The nose of a pipe robot's end link holds a gearmotor and the bearings of a turning ball. Design that nose; 24 a year.

Datum: the link's mounting face, z toward the ball, angles from the crosswise axis.
- Link: two M3 threads at radius 17.5 mm, at 25 and 155 degrees.
- Motor: 22 mm in diameter, front face at z 4, with a 12 x 1.5 mm pilot and three M2 threads on a 17 mm circle.
- Shaft: two 6802 bearings (15 x 24 x 5 mm) between z 17 and 27, pushed in by hand with the shaft. A 2.5 mm cross pin at z 14 goes in afterwards.
- A seal washer with a 23.9 x 0.8 mm pilot closes the end at z 28.
- A 3 mm Hall switch looks inward at z 13, 180 degrees; its lead runs back.
- The ball's domes stand 31 mm apart beside the nose.

Loads: 82 N across the shaft at z 38, and 2.7 N m. Splashes.

The bearings and motor must share one axis, so both are seated in one turned piece of aluminium 6061-T6. The flange's ears are milled afterwards.

The nose is 27 mm in diameter, which leaves 2 mm to each dome. Round the 24.02 mm bearing seat the wall is then 1.5 mm. The seat is 0.02 mm over size: the bearings slide in with retaining compound, and no fitting force crosses their balls.

With the load 13.5 mm beyond the front bearing's middle and 5 mm between bearings, the front one carries 82 x 18.5 / 5 = 303 N.

A 2.5 mm web holds the motor's pilot and its three screws. The flange is 4 mm thick; its two screws stand 31.7 mm apart, so at 2.7 N m each sees 85 N sideways. The 82 N across the shaft load them more: 38 mm from the link's face they make 3116 N mm, and the screws' line lies only 13.5 - 7.4 = 6.1 mm inside the rim on which the flange can tilt. Each screw is then pulled with up to 3116 / (2 x 6.1) = 255 N, and the link's threads must hold the same. A stainless M3 screw of class 70 yields at about 2.3 kN, and the 7 x 4 mm ear sees 255 x 4 / 18.7 = 55 MPa, where the alloy yields at 276, so both hold.

Two opposite M4 holes at z 14 let the cross pin be driven in and out, and are then plugged. The Hall switch has a 3 mm hole, and a 2 mm groove leads its wire back.

The part in build123d (millimetres):

```python
"""Roll housing."""

import math
from functools import cache
from build123d import *

B6802 = (15, 17.9, 24, 5)
PRESS = 0.01  # of a bearing in a metal seat
SLIDE = 0.02  # of an outer ring that is pushed into its seat by hand, with retaining compound
ROLL_MOTOR = dict(head=(22, 26), can=(22, 31), pilot=(12, 1.5), shaft=(6, 15), circle=17)
ROLL_X = 84
EAR_T = 4
EAR_D = 7
EAR_R = 17.5
EAR_ANGLE = 25
NOSE_D = 27
NOSE_END = 112
ROLL_WEB = 2.5
NOSE_MOUTH = 1  # of the bore, ahead of the bearings
SHAFT_PIN_X = 98
INDEX_X = 97
INDEX_D = 3
HALL_R = (8.2, 12)
INDEX_GROOVE = 2
CLEAR = {2: 2.4, 2.5: 2.9, 3: 3.4}
X, Y, Z = Vector(1, 0, 0), Vector(0, 1, 0), Vector(0, 0, 1)
UP = (Align.CENTER, Align.CENTER, Align.MIN)
DOWN = (Align.CENTER, Align.CENTER, Align.MAX)


def sin(degrees):
    return math.sin(math.radians(degrees))


def cos(degrees):
    return math.cos(math.radians(degrees))


def polar(r, degrees):
    return r * cos(degrees), r * sin(degrees)


def at(point, way, x_dir=None):
    """A place whose z points along way; for a screw, the way its head looks."""
    return Location(Plane(Vector(point), x_dir=x_dir, z_dir=way))


def circle_of(r, count, z=0, start=0):
    return [Pos(*polar(r, start + 360 * k / count), z) for k in range(count)]


def outline(points, plane=Plane.XY, radii=None):
    """A sketch through the points; radii rounds the corners that it names by number."""
    with BuildSketch() as sketch:
        with BuildLine():
            Polyline(*points, close=True)
        make_face()
        for k, r in (radii or {}).items():
            fillet(sketch.vertices().sort_by_distance((*points[k], 0))[0], r)
    return plane * sketch.sketch


def turn(points, mode=Mode.ADD):
    """Revolves a half section (r, z) about z."""
    revolve(outline(points, Plane.XZ), Axis.Z, mode=mode)


def block(x, y, z, mode=Mode.ADD, on=Location()):
    with Locations(on * Pos(sum(x) / 2, sum(y) / 2, sum(z) / 2)):
        Box(abs(x[1] - x[0]), abs(y[1] - y[0]), abs(z[1] - z[0]), mode=mode)


def bore(places, d, depth):
    """Holes down from each place; a negative depth goes up."""
    with Locations(*places):
        Cylinder(d / 2, abs(depth), align=DOWN if depth > 0 else UP, mode=Mode.SUBTRACT)


def bearing_seat(size, depth, press=PRESS):
    """Radius and depth of the lead-in, the seat and the shoulder for a bearing's outer ring."""
    r = (size[2] - press) / 2
    return [(r + 0.3, 0), (r, 0.3), (r, depth), (size[2] / 2 - 1, depth)]


def below(places, depth):
    return [p * Pos(0, 0, -depth) for p in places]


EAR_HOLES = [Pos(*polar(EAR_R, angle)) for angle in (EAR_ANGLE, 180 - EAR_ANGLE)]


def ear_outline(play=0):
    """The roll housing's flange."""
    with BuildSketch() as sketch:
        Circle(NOSE_D / 2 + play)
        for angle in (EAR_ANGLE, 180 - EAR_ANGLE):
            SlotCenterPoint(polar(EAR_R / 2, angle), polar(EAR_R, angle), EAR_D + 2 * play)
        fillet([v for v in sketch.vertices() if abs(math.hypot(v.X, v.Y) - NOSE_D / 2 - play) < 0.01 and abs(v.Y) > 0.01], 3.5 - play)
    return sketch.sketch


NOSE_L = NOSE_END - ROLL_X
ROLL_MOTOR_HOLES = circle_of(ROLL_MOTOR["circle"] / 2, 3, start=90)
NOSE_INSIDE = [*[(r, NOSE_L - depth) for r, depth in bearing_seat(B6802, 2 * B6802[3] + NOSE_MOUTH, -SLIDE)], (B6802[2] / 2 - 1, EAR_T + ROLL_WEB),
               (ROLL_MOTOR["pilot"][0] / 2, EAR_T + ROLL_WEB), (ROLL_MOTOR["pilot"][0] / 2, EAR_T)]
MOTOR_WELL_D = ROLL_MOTOR["head"][0] + 0.4
NOSE_HOLES = [at((0, k * NOSE_D / 2, SHAFT_PIN_X - ROLL_X), k * Y) for k in (1, -1)]  # the cross pin is driven in and out through these
HALL_HOLE = at((-HALL_R[1], 0, INDEX_X - ROLL_X), -X)


@cache
def make_roll_housing():
    with BuildPart() as housing:
        extrude(ear_outline(), EAR_T, dir=Z)
        Cylinder(NOSE_D / 2, NOSE_L, align=UP)
        turn([(0, 0), (MOTOR_WELL_D / 2, 0), (MOTOR_WELL_D / 2, EAR_T), *reversed(NOSE_INSIDE), (0, NOSE_L)], Mode.SUBTRACT)
        bore(EAR_HOLES, CLEAR[3], -EAR_T)
        bore(ROLL_MOTOR_HOLES, CLEAR[2], -EAR_T - ROLL_WEB)
        bore(NOSE_HOLES, 4, 4)
        bore(below([HALL_HOLE], -2), INDEX_D, 4)
        block((-NOSE_D, -HALL_R[1]), (-INDEX_GROOVE / 2, INDEX_GROOVE / 2), (0, INDEX_X - ROLL_X), Mode.SUBTRACT)
    return housing.part


result = make_roll_housing()
```
